- Closes a quadcopter's underside and latches its canopy, which comes off for each battery change. Datum: aircraft centre, z from the ground.
- Fixing: M3 threads above the frame at R106 on each arm (±x, ±y); frame underside z75.5.
- Canopy: cross 41 wide, 37.8 inside, ends R117.5; waist arcs R58.5 about (±79, ±79); skirt z76.5. At x ±88, both flanks have inward barbs 1.6 high, 5 wide, ledge z91, above skirt notches 11.2 wide and 6.1 high. Slots, open at the skirt, are 36.4 wide in the four ends and 14.6 wide at 135°. It overtravels 0.6.
- Arm sockets, 35.8 diameter, axis z92, leave through the ends.
- Circuit board, 66 square with its corners cut 14 x 45°, underside z69.4, parts beneath, among them a buzzer at (14, -7).
- Passing down: 6 mm camera spacers at (0, 65), (0, 79), swaying 2; 11 mm sensor at (75, 0); 3 mm aerials at (42, ±21); camera plug, 7.5 x 4, at (0, 41).
- Aerial connector, 6.35 diameter, at 135°, 53.2 out, z93.
- Sun, dew, cooling air. 40 a year.

The canopy must open by hand many times, so the latches are the main task. Four fingers, 10 wide and 1.4 thick, rise from the rim to z95.5. Each barb overlaps its finger by 1.2 mm. PA12 suits such springs, but the pads stiffen the fingers and push the bending into their roots, so latch life needs testing. Pads on the fingers fill the skirt notches; squeezing them frees the canopy.

The rim steps down 1.0 mm at the lobe ends, more than the 0.6 mm overtravel, so the canopy can click home.

Powder printing makes fingers, screw bosses and aerial tab in one piece without a mould. Walls are 1.5 mm. Shallow keels run under the arms, and a bowl down to z58.5 makes room for the board's parts.

The spacer holes are 10 mm, for 2 mm of sway. Slots let air through, and two 4 mm holes drain the bowl. A rib backs the 3 mm aerial tab. White paint keeps the sun off.

The model, in CadQuery:

```python
"""Belly shell."""

import math
import cadquery as cq

AXIS_Z = 92  # the arms' axis above the floor
ARMS = (0, 90, 180, 270)
TAIL = 135
LOBE_HALF, LOBE_END = 20.5, 117.5
WAIST_CENTRE = 79  # all waist arcs are struck from (79, 79) and its images
SKIRT_Z = 76.5
NOSE_START = 95
WALL = 1.6
SHELL_GAP = 0.3
CATCH_X, CATCH_WIDTH, CATCH_PAD, CATCH_SLIT = 88, 10, 5.5, 0.6
CATCH_THICK = 1.4
CATCH_HEIGHT = 19
BARB_Z = 91
BARB_WIDTH = 5
BARB_RAMP = 4.8
OVERTRAVEL = 0.6  # the canopy goes this far past its catches before it rests on the sockets
KEEL_HALF, KEEL_Z, BELLY_WALL, RIM_Z, LIP_Z = 9, 68.5, 1.5, 74.5, 79.5
BOWL_Z, BOWL_FLOOR, BOWL_RIM, BOWL_CORNER = 58.5, 58, 79, 17
BELLY_HALF = LOBE_HALF - WALL - SHELL_GAP - 0.1
TAIL_TAB = 14
TAIL_TAB_THICK = 3
TAIL_RIB = 6
BELLY_BOSS_D = 9
END_STEP, END_DROP = 2.6, 1  # the rim steps down under the canopy's end walls, by more than the overtravel
VENT, VENT_PITCH, VENT_U, CAMERA_LEAD_SLOT = (10, 2.5), 5, 31, (41, 7, 10)  # the slot: distance, length, width
M3_CLEAR = 3.4
M3_HEAD = 5.7
SOCKET_R = 103
FLAT_HALF = 15
THREAD_D = 38
THREAD_DEPTH = 1.1
NECK_D = THREAD_D - 2 * THREAD_DEPTH
PEG_X = 3
AERIAL_U = WAIST_CENTRE * math.sqrt(2) - (WAIST_CENTRE - LOBE_HALF)
AERIAL_Z = 93
SMA_D = 6.35
SHEET = 1.5
LOWER_Z = AXIS_Z - FLAT_HALF - SHEET
UNIT_SCREWS = [(-7, 0), (7, 0)]
HUNG_R = 72
SPACER_D = 6
SWAY = 2
CAMERA_ARM, COMPUTER_ARM, RANGE_ARM, RADIO_ARM = 90, 270, 0, 180
RANGE_R = 75
RANGE_SNOUT = 11
RECEIVER_AERIALS = [(42, 21), (42, -21)]
ROD_D = 3
BUZZER_AT = (14, -7)


def cross(z, half, end):
    """The body's plan at one half width: two bars and four waist arcs."""
    waist = WAIST_CENTRE
    mid = waist - (waist - half) / math.sqrt(2)
    return (
        cq.Workplane("XY", origin=(0, 0, z))
        .moveTo(end, -half)
        .lineTo(end, half)
        .lineTo(waist, half)
        .threePointArc((mid, mid), (half, waist))
        .lineTo(half, end)
        .lineTo(-half, end)
        .lineTo(-half, waist)
        .threePointArc((-mid, mid), (-waist, half))
        .lineTo(-end, half)
        .lineTo(-end, -half)
        .lineTo(-waist, -half)
        .threePointArc((-mid, -mid), (-half, -waist))
        .lineTo(-half, -end)
        .lineTo(half, -end)
        .lineTo(half, -waist)
        .threePointArc((mid, -mid), (waist, -half))
        .close()
    )


def catch_places(half):
    """On both flanks of the x lobes; local y points out of the body."""
    return [
        cq.Location((x, side * half, 0), (0, 0, 90 - 90 * side))
        for x in (-CATCH_X, CATCH_X)
        for side in (1, -1)
    ]


def belly_body(inset):
    """The belly's outer form, or the room inside it: a shallow keel under each lobe and a bowl in the middle."""
    end, side = LOBE_END - inset, 0.4 * inset
    keel = cross(KEEL_Z + inset, KEEL_HALF - side, end)
    rim = cross(RIM_Z + 0.7 * inset, BELLY_HALF - inset, end)
    lobes = cq.Workplane(obj=cq.Solid.makeLoft([keel.val(), rim.val()], True))
    squares = [
        cq.Sketch()
        .rect(size - 2 * side, size - 2 * side, angle=45)
        .vertices()
        .fillet(BOWL_CORNER - side)
        .moved(cq.Location(cq.Vector(0, 0, z + inset)))
        for z, size in ((BOWL_Z, BOWL_FLOOR), (KEEL_Z + 0.3, BOWL_RIM))
    ]
    bowl = cq.Workplane("XY").placeSketch(*squares).loft(ruled=True)
    return lobes.union(rim.extrude(LIP_Z - RIM_Z)).union(bowl)


def turned(part, angle):
    return part.rotate((0, 0, 0), (0, 0, 1), angle)


tongue, seat_z = NECK_D - 0.2, LOWER_Z - BELLY_WALL
belly = belly_body(0).cut(belly_body(BELLY_WALL))

# the lip stops short of the lobe's end
nose = cq.Workplane("XY", origin=(NOSE_START, 0, SKIRT_Z)).box(
    LOBE_END, 2 * LOBE_HALF, AXIS_Z, centered=(False, True, False)
)
# room for the canopy's end wall while the catches click
step = cq.Workplane("XY", origin=(LOBE_END - END_STEP, 0, SKIRT_Z)).box(
    END_STEP + 1, 2 * LOBE_HALF, 2 * END_DROP, centered=(False, True, True)
)
# a tongue closes the canopy's slot under the socket
closer = cq.Workplane("XY", origin=(LOBE_END - BELLY_WALL, 0, SKIRT_Z - END_DROP)).box(
    BELLY_WALL, tongue, 7.5 + END_DROP, centered=(False, True, False)
)
neck = (
    cq.Workplane("YZ", origin=(LOBE_END + 1, 0, AXIS_Z))
    .circle(NECK_D / 2 + SHELL_GAP)
    .extrude(-BELLY_WALL - 2)
)
for angle in ARMS:
    belly = (
        belly.cut(turned(nose, angle))
        .cut(turned(step, angle))
        .union(turned(closer, angle))
        .cut(turned(neck, angle))
    )

bosses = (
    cq.Workplane("XY", origin=(0, 0, KEEL_Z + 0.5))
    .polarArray(SOCKET_R + PEG_X, 0, 360, len(ARMS))
    .circle(BELLY_BOSS_D / 2)
    .extrude(LOWER_Z - KEEL_Z - 0.5)
)
underside = cq.Workplane(cq.Plane(origin=(0, 0, KEEL_Z), xDir=(1, 0, 0), normal=(0, 0, -1)))
belly = (
    belly.union(bosses)
    .copyWorkplane(underside)
    .polarArray(SOCKET_R + PEG_X, 0, 360, len(ARMS))
    .cboreHole(M3_CLEAR, M3_HEAD + 2 * SHELL_GAP, seat_z - KEEL_Z)
)

# spring fingers, slit free of the lip; their pads fill the notches in the skirt, and a squeeze frees the canopy
out, top = LOBE_HALF - BELLY_HALF, SKIRT_Z + CATCH_PAD
slit = cq.Workplane("XY", origin=(0, 0, RIM_Z + 0.7 * BELLY_WALL)).box(
    CATCH_WIDTH + 2 * CATCH_SLIT, 3 * BELLY_WALL, CATCH_PAD, centered=(True, True, False)
)
barb = cq.Workplane("XY", origin=(0, 0, BARB_Z - BARB_RAMP - OVERTRAVEL)).box(
    BARB_WIDTH + 1, 3 * CATCH_THICK, BARB_RAMP + OVERTRAVEL, centered=(True, True, False)
)
finger = (
    cq.Workplane("YZ")
    .polyline(
        [
            (-CATCH_THICK, RIM_Z + 0.5),
            (0, RIM_Z + 0.5),
            (0, SKIRT_Z),
            (out, SKIRT_Z),
            (out, top),
            (0, top),
            (0, SKIRT_Z + CATCH_HEIGHT - 0.5),
            (-0.5, SKIRT_Z + CATCH_HEIGHT),
            (-CATCH_THICK, SKIRT_Z + CATCH_HEIGHT),
        ]
    )
    .close()
    .extrude(CATCH_WIDTH / 2, both=True)
    .cut(barb)
)
for place in catch_places(BELLY_HALF):
    belly = belly.cut(slit.val().moved(place)).union(finger.val().moved(place))

# tail tab for the aerial's socket
tab = (
    cq.Workplane("YZ", origin=(AERIAL_U, 0, 0))
    .moveTo(-TAIL_TAB / 2, SKIRT_Z)
    .lineTo(TAIL_TAB / 2, SKIRT_Z)
    .lineTo(TAIL_TAB / 2, AERIAL_Z)
    .threePointArc((0, AERIAL_Z + TAIL_TAB / 2), (-TAIL_TAB / 2, AERIAL_Z))
    .close()
    .pushPoints([(0, AERIAL_Z)])
    .circle(SMA_D / 2 + 0.15)
    .extrude(-TAIL_TAB_THICK)
)
# the rib that roots it in the flank
back, rib = AERIAL_U - TAIL_TAB_THICK + 0.5, AERIAL_U - TAIL_RIB
root = (
    cq.Workplane("XZ")
    .polyline([(back, SKIRT_Z), (back, AERIAL_Z - 5), (rib, AERIAL_Z - 9), (rib, RIM_Z - 2)])
    .close()
    .extrude(TAIL_TAB / 2, both=True)
)
belly = belly.union(turned(tab.union(root), TAIL))

floor = cq.Workplane("XY", origin=(0, 0, BOWL_Z))
depth = RIM_Z - BOWL_Z
snout = floor.pushPoints([(RANGE_R, 0)]).circle(RANGE_SNOUT / 2 + 1).extrude(depth)
belly = belly.cut(turned(snout, RANGE_ARM))

spacers = (
    cq.Workplane("XY", origin=(0, 0, BOWL_Z))
    .pushPoints([(HUNG_R + x, y) for x, y in UNIT_SCREWS])
    .circle(SPACER_D / 2 + SWAY)
    .extrude(depth)
)
lead_slot = (  # it passes the camera's plug
    cq.Workplane("XY", origin=(CAMERA_LEAD_SLOT[0], 0, BOWL_Z))
    .box(*CAMERA_LEAD_SLOT[1:], depth, centered=(True, True, False))
    .edges("|Z")
    .fillet(2)
)
belly = belly.cut(turned(spacers, CAMERA_ARM)).cut(turned(lead_slot, CAMERA_ARM))

rods = (
    cq.Workplane("XY", origin=(0, 0, BOWL_Z))
    .pushPoints([*RECEIVER_AERIALS, BUZZER_AT, (0, 0)])  # the last two also drain the bowl
    .circle(ROD_D / 2 + 0.5)
    .extrude(depth)
)
belly = belly.cut(rods)

# air comes in at the nose, and leaves at the tail and under computer and radio
for u, angle in ((VENT_U, TAIL), (VENT_U, TAIL + 180), (HUNG_R, COMPUTER_ARM), (HUNG_R, RADIO_ARM)):
    vents = (
        cq.Workplane("XY", origin=(0, 0, BOWL_Z))
        .pushPoints([(u, -VENT_PITCH), (u, 0), (u, VENT_PITCH)])
        .slot2D(*VENT)
        .extrude(depth)
    )
    belly = belly.cut(turned(vents, angle))

result = belly
```
